- Closes the long gap between a rail and the underside of the block that slides on it, against dust and oily swarf.
- Datum, mm: x outwards from the rail's upright face, y up from the block's flat underside; lengths from the block's middle.
- Rail: a slope starts at (0, 0.2) and falls outwards at 30°.
- Carrier: a 0.4 steel angle. Its flat lies at y −0.4 to 0, x 3 to 8, length ±36.75, with 2 mm tongues beyond; its flange rises towards the rail from x 2.95.
- Lugs that hold the tongues fill x 2.95–6.85 from ±37 to ±40.
- End seals stand at ±40, where their bore clears the rail by 0.6; it narrows and meets the rail at ±41.9. No gap may open there.
- Speed 1.5 m/s, little drag; −10 to +70 °C.
- 40,000 a year.

Oil and grease call for nitrile rubber, vulcanised onto the steel angle in the mould, so that no gluing or fitting is needed afterwards. The steel is cleaned and coated with a bonding agent first, as the rubber doesn't hold on bare steel.

Two edges do the sealing. Towards the rail a lip tapers from 1.25 mm at its root to 0.4 mm at its tip. The tip would sit 0.2 mm inside the slope, so it bends up lightly and drags little. Away from the rail a heel reaches 1.3 mm past the steel and stands 0.15 mm above the underside's level, so it is squeezed against the block when the carrier is held up.

The thick part is 74 mm long and stops at the lugs. The lip passes inside them and runs on to 80.2 mm, so it presses 0.1 mm on each end seal. The lip alone can't close the corners: the end seal's bore stands 0.6 mm off the rail at ±40 and meets it only at ±41.9, and dirt can pass round the lip's end through this wedge. A longer lip is no sure cure, as it would end in a thin, loose edge that the rail's end can turn over when the block slides on. So the designer of the end seals is asked to fill their bore with rubber at these corners, from x 0.7 to 1.7, down to 0.1 mm inside the slope. The filling runs from ±40 to ±42.2, where the bore has narrowed by another 0.1 mm and goes on from it without a step. The lip's flat end at ±40.1 suits this: it presses on the filling over the whole width that lies on the rail. Until the end seals have the filling, the corners stay open.

CAD program (CadQuery, mm):

```python
"""Side seal."""

from math import cos, radians, sin, tan
import cadquery as cq

PLAY = 0.1
BODY_L = 60
END_PLAY = 0.5
CAP_L = 10
LIP_LAND = 0.3
NOSE_H = 1.25
STRIP_T, KNEE_X, STRIP_X, KNEE_R = 0.4, 2.95, 8, 0.8  # a steel angle that lies against the block
FLANGE_ANGLE, FLANGE_H = 60, 4.35  # its flange rises towards the rail
LIP_X, LIP_T, HEEL_W, HEEL_PRESS = 0.7, 0.4, 1.3, 0.15  # the lip lies on the rail's slope; the heel seals against the block
LUG_L = 3
TONGUE = (3.9, 5.9)
TONGUE_R = 0.8


def polar(length, angle):
    return cq.Vector(length * cos(radians(angle)), length * sin(radians(angle)))


CAP_END = BODY_L / 2 + CAP_L
STRIP_END = CAP_END - END_PLAY / 2


def make_side_strip():
    """The side seal's steel back: an angle, with a tongue at each end."""
    knee = cq.Vector(KNEE_X, 0)
    inside = [cq.Vector(STRIP_X, 0), knee, knee + polar(FLANGE_H, 180 - FLANGE_ANGLE)]
    outside = [
        cq.Vector(STRIP_X, -STRIP_T),
        cq.Vector(KNEE_X - STRIP_T * tan(radians(FLANGE_ANGLE / 2)), -STRIP_T),
        inside[-1] + polar(STRIP_T, 270 - FLANGE_ANGLE),
    ]
    angle = (
        cq.Workplane("XY")
        .polyline(inside + outside[::-1])
        .close()
        .extrude(STRIP_END - LUG_L, both=True)
    )
    for corner, radius in ((inside[1], KNEE_R), (outside[1], KNEE_R + STRIP_T)):
        angle = (
            angle.edges("|Z")
            .edges(cq.selectors.NearestToPointSelector(corner.toTuple()))
            .fillet(radius)
        )
    tongues = (
        cq.Workplane("XY")
        .box(TONGUE[1] - TONGUE[0], STRIP_T, 2 * STRIP_END)
        .edges("|Y")
        .fillet(TONGUE_R)
        .translate(((TONGUE[0] + TONGUE[1]) / 2, -STRIP_T / 2, 0))
    )
    return angle.union(tongues)


heel = STRIP_X + HEEL_W
body = (
    cq.Workplane("XY")
    .polyline([
        (KNEE_X, -NOSE_H), (heel - 2 * LIP_T, -NOSE_H), (heel, HEEL_PRESS - LIP_LAND), (heel, HEEL_PRESS),
        (heel - LIP_LAND, HEEL_PRESS), (STRIP_X, -LIP_LAND), (KNEE_X, -LIP_LAND),
    ])
    .close()
    .extrude(CAP_END - LUG_L, both=True)
)
# the lip runs on past the lugs, and presses lightly on both end seals
lip = (
    cq.Workplane("XY")
    .polyline([(LIP_X, -LIP_T), (KNEE_X, -NOSE_H), (KNEE_X, 0), (LIP_X, 0)])
    .close()
    .extrude(CAP_END + PLAY, both=True)
)

result = body.union(lip).cut(make_side_strip())
```
